Job: join the nut of a vertical lead screw to the slide that carries a print head. 20 a year.

Put x = y = 0 on the screw's axis and z = 0 at the block's underside. The slide's flat back is the plane y = -11; it has clearance holes for M3 at x = ±13, z = 8. A fixed plate stands at y = 11 and must not be touched.

The brass nut has a body of 10 mm diameter and 12 mm length below a flange of 21.8 x 16 mm. The flange has M3 threads at x = ±8, and its screws come from below.

At the lower end of travel, a fixed buffer 10 mm in diameter, lying along y at x = -18, stops the block's underside. A proximity switch with its face at x = -21 must sense the block's side from 1 mm. The screw pushes 200 N at peak and up to 580 N if it stalls against the buffer with a well-greased thread.

The block takes the nut, the stop and the switch target in one piece of 6061, 40 x 20 x 16 mm, milled from both sides, then drilled and tapped from the face toward the slide.

Its width follows from two neighbours. At x = -20 its side is 1 mm from the switch, and its underside covers the crown of the buffer at x = -18. It ends at y = 9, 2 mm short of the fixed plate.

The nut's body drops into a 10.2 mm bore, and 16 mm of height holds its 12 mm length. Two 3.4 mm holes pass the nut's screws.

Two M3 threads, 10 mm deep, face the slide. At stall the nut pushes at x = 0 and the buffer at x = -18, so the screws, 26 mm apart, take 580 x 18 / 26 = 400 N each across their axes. That is about 80 MPa in an M3 steel screw. The two threads sit outside the holes for the nut's screws, with 1.8 mm of metal between.

CAD program (CadQuery, mm):

```python
"""Z nut block. The brief's datum, on the screw's axis at the underside, lies here at x = 0, y = -33, z = 14."""

import math
import cadquery as cq

PITCH = {2.5: 0.45, 3: 0.5, 4: 0.7, 5: 0.8, 6: 1, 8: 1.25, 10: 1.5, 12: 1.75}
CLEAR = {2.5: 2.9, 3: 3.4, 4: 4.5, 5: 5.5, 6: 6.6, 8: 9}
DRILL_POINT = 118
BLOCK_15 = (42, 32, 16, 4, (20, 25), 3, 4.5, 26.7)
PLATE_T = 6
SADDLE_BACK = -BLOCK_15[2]
SADDLE_FRONT = SADDLE_BACK - PLATE_T
HEAD_Y = -33
SLIDE_BACK = -44
SLIDE_HALF = 20
NUT_BLOCK_Z = (14, 30)
NUT_BLOCK_SCREWS = [(-13, 22), (13, 22)]
Z_NUT_SCREWS = [(-8, HEAD_Y), (8, HEAD_Y)]


def tap_drill(m):
    return round(m - PITCH[m] + 0.001, 1 if m > 2.5 else 2)


def tapped(m, depth):
    """Blind thread along +y from the origin, with the drill's run-out and point."""
    r, end = tap_drill(m) / 2, depth + 2 * PITCH[m]
    tip = end + r / math.tan(math.radians(DRILL_POINT / 2))
    return (
        cq.Workplane("XY")
        .polyline([(0, 0), (m / 2, 0), (m / 2, depth), (r, depth), (r, end), (0, tip)])
        .close()
        .revolve(360, (0, 0), (0, 1))
    )


low, high = NUT_BLOCK_Z
front = SADDLE_FRONT - 2

part = (
    cq.Workplane("XY", origin=(0, (SLIDE_BACK + front) / 2, low))
    .box(2 * SLIDE_HALF, front - SLIDE_BACK, high - low, centered=(True, True, False))
    .edges("|Z")
    .fillet(1)
    .faces(">Z")
    .workplane(origin=(0, 0, high))
    .pushPoints([(0, HEAD_Y)])
    .hole(10.2)
    .faces(">Z")
    .workplane(origin=(0, 0, high))
    .pushPoints(Z_NUT_SCREWS)
    .hole(CLEAR[3])
)

for x, z in NUT_BLOCK_SCREWS:
    part = part.cut(tapped(3, 10).translate((x, SLIDE_BACK, z)))

result = part
```
